A floor scrubber's squeegee needs a backbone that holds two curved blade rails below it and rolls along walls. All radii are from the swing axis, angles from straight back; the underside runs 68 mm above the floor.

The rear rail lies at radius 307 to 312, out to 101.5° each side. The front rail spans 280 to 285 in the middle and closes to 5.5 mm from the rear one at its ends. Water is sucked up between them at radius 296, straight back, into a 38 mm spigot welded on top. Two M6 hand knobs clamp the plate at radius 303 and ±50°. Wall rollers on M6 studs sit at radius 315 and ±103°, and casters with M8 stems at 346 and ±66°. The squeegee weighs about 9 kg and gets snagged and bumped. 400 a year.

All these points lie near one arc, so the plate is a flat ring segment, laser-cut from 6 mm S235 and tapped. The rails welded below act as deep ribs and stiffen it.

The band runs from radius 275 to 321 and over ±103°. That covers both rails, with 5 mm inside the front one and 9 mm outside the rear one for welds. The 6 mm thickness gives the four M6 threads one diameter of engagement, so knobs and rollers need no nuts.

Each end grows into a 34 mm round under its roller. Two tapering lugs reach out to the casters, with 9 mm clearance holes so that the stems can be set in height by nuts. Their tips need wall rollers of their own: the steel stands 0.7 mm further out than the 56 mm rollers, and as these sit ahead of the swing axis, a wall's push on them turns the tips toward it. So the casters' designer is asked for stems 10 mm longer, each with a 44 mm wall roller that turns on a 10 mm sleeve between the nut on top of the plate and a dome nut. It covers the tip by 2 mm, so that only rollers touch the wall. Until the casters have these rollers, the tips rub and the squeegee does not yet roll cleanly along walls.

The suction port is 28 wide and 22 deep with round corners. Its depth is exactly the gap between the rails at the middle, so no ledge catches dirt below the plate, and it lies within the spigot's outline. On top, a ledge up to 6.5 mm wide remains inside the spigot's 35 mm bore, and must be rinsed through the port when the squeegee is cleaned.

The part in build123d (millimetres):

```python
"""Squeegee plate."""

import functools
import math
from build123d import *

YOKE_T = 5
YOKE_ANGLE = 50
KNOB_R = 303
PLATE_IN, PLATE_OUT, PLATE_LOW, PLATE_T, TIP_ANGLE, ROLLER_R, CASTER_AT = 275, 321, 68, 6, 103, 315, (346, 66)
PORT_R = 296
ADD = Mode.ADD
CUT = Mode.SUBTRACT
PX = (1, 0, 0)
PY = (0, 1, 0)
PZ = (0, 0, 1)
PLANES = {"x": Plane.YZ, "y": Plane.XZ, "z": Plane.XY}
WAYS = {"x": Vector(PX), "y": Vector(PY), "z": Vector(PZ)}
SIDES = (1, -1)


def sin(degrees):
    return math.sin(math.radians(degrees))


def cos(degrees):
    return math.cos(math.radians(degrees))


def polar(r, degrees):
    """A place r from the origin, turned from the rear toward the left."""
    return r * sin(degrees), r * cos(degrees)


def rectangle(u0, u1, v0, v1, r=0):
    return [(u0, v0, r), (u1, v0, r), (u1, v1, r), (u0, v1, r)]


def corners(points):
    """For each corner of a closed outline: where its rounding starts, its middle, and where it ends."""
    out = []
    for before, here, after in zip([points[-1], *points], points, [*points[1:], points[0]]):
        p, r = Vector(here[:2]), here[2] if len(here) > 2 else 0
        a, b = (Vector(before[:2]) - p).normalized(), (Vector(after[:2]) - p).normalized()
        half = math.acos(max(-1, min(1, a.dot(b)))) / 2
        run = r / math.tan(half) if r > 0 else 0
        out.append((p + a * run, p + (a + b).normalized() * (r / math.sin(half) - r), p + b * run) if run > 1e-6 else (p, p, p))
    return out


def wire(bends):
    edges = []
    for (a, m, b), (c, _, _) in zip(bends, [*bends[1:], bends[0]]):
        edges += [Edge.make_three_point_arc(a, m, b)] if (a - b).length > 1e-6 else []
        edges += [Edge.make_line(b, c)] if (b - c).length > 1e-6 else []
    return Wire(edges)


def outline(points):
    return Face(wire(corners(points)))


def slab(points, axis, start, end):
    """An outline (y, z), (x, z) or (x, y), drawn out along x, y or z."""
    face = PLANES[axis] * (points if isinstance(points, Face) else outline(points))
    return Solid.extrude(Pos(WAYS[axis] * start) * face, WAYS[axis] * (end - start))


def prism(points, axis, start, end, mode=ADD):
    """Extrudes an outline in the part being built."""
    face = PLANES[axis] * (points if isinstance(points, Face) else outline(points))
    extrude(Pos(WAYS[axis] * start) * face, end - start, dir=WAYS[axis], mode=mode)


def block(x0, x1, y0, y1, z0, z1, r=0, mode=ADD):
    prism(rectangle(x0, x1, y0, y1, r), "z", z0, z1, mode)


def rod(d, point, way, length, mode=ADD):
    add(Solid.make_cylinder(d / 2, length, Plane(point, z_dir=way)), mode=mode)


def holes(d, places, depth, start=1):
    """Holes that go depth into the work under each place."""
    add([place * Solid.make_cylinder(d / 2, depth + start, Plane((0, 0, -depth))) for place in places], mode=CUT)


def lifted(places, by):
    return [place * Pos(0, 0, by) for place in places]


def arc_band(r0, r1, half_angle, y=0):
    """A piece of a ring, centred on the rear."""
    inner, outer = ([Vector(polar(r, a)) + Vector(0, y) for a in (-half_angle, 0, half_angle)] for r in (r0, r1))
    return Face(Wire([Edge.make_three_point_arc(*inner), Edge.make_line(inner[2], outer[2]), Edge.make_three_point_arc(*outer[::-1]), Edge.make_line(outer[0], inner[0])]))


def piece(make):
    """Each piece is built once, however many copies it has."""
    return functools.cache(make)


PLATE_TOP = PLATE_LOW + PLATE_T
KNOBS = [Pos(*polar(KNOB_R, s * YOKE_ANGLE), PLATE_TOP + YOKE_T) for s in SIDES]
ROLLERS = [Pos(*polar(ROLLER_R, s * TIP_ANGLE), PLATE_TOP) for s in SIDES]
CASTERS = [Pos(*polar(CASTER_AT[0], s * CASTER_AT[1]), PLATE_LOW) for s in SIDES]


@piece
def make_squeegee_plate():
    with BuildPart() as p:
        prism(arc_band(PLATE_IN, PLATE_OUT, TIP_ANGLE), "z", PLATE_LOW, PLATE_TOP)
        for s in SIDES:
            rod(34, (*polar(ROLLER_R, s * TIP_ANGLE), PLATE_LOW), PZ, PLATE_T)
            lug = Rot(0, 0, -s * CASTER_AT[1])  # its tip stays within the 44 wall roller on the caster's stem
            add(lug * slab([(-52 * s, 300), (90 * s, 296), (0, CASTER_AT[0] + 26, 16)], "z", PLATE_LOW, PLATE_TOP))
            add([lug * slab([(k * 12, 323, 3), (k * wide, 321, 3), (k * 12, high, 3)], "z", PLATE_LOW, PLATE_TOP) for k, wide, high in ((s, 50, 350), (-s, 29, 343))], mode=CUT)
        block(-14, 14, PORT_R - 11, PORT_R + 11, PLATE_LOW, PLATE_TOP, 10, CUT)
        holes(6, KNOBS + ROLLERS, YOKE_T + PLATE_T)
        holes(9, lifted(CASTERS, PLATE_T), PLATE_T)
    return p.part


result = make_squeegee_plate()
```
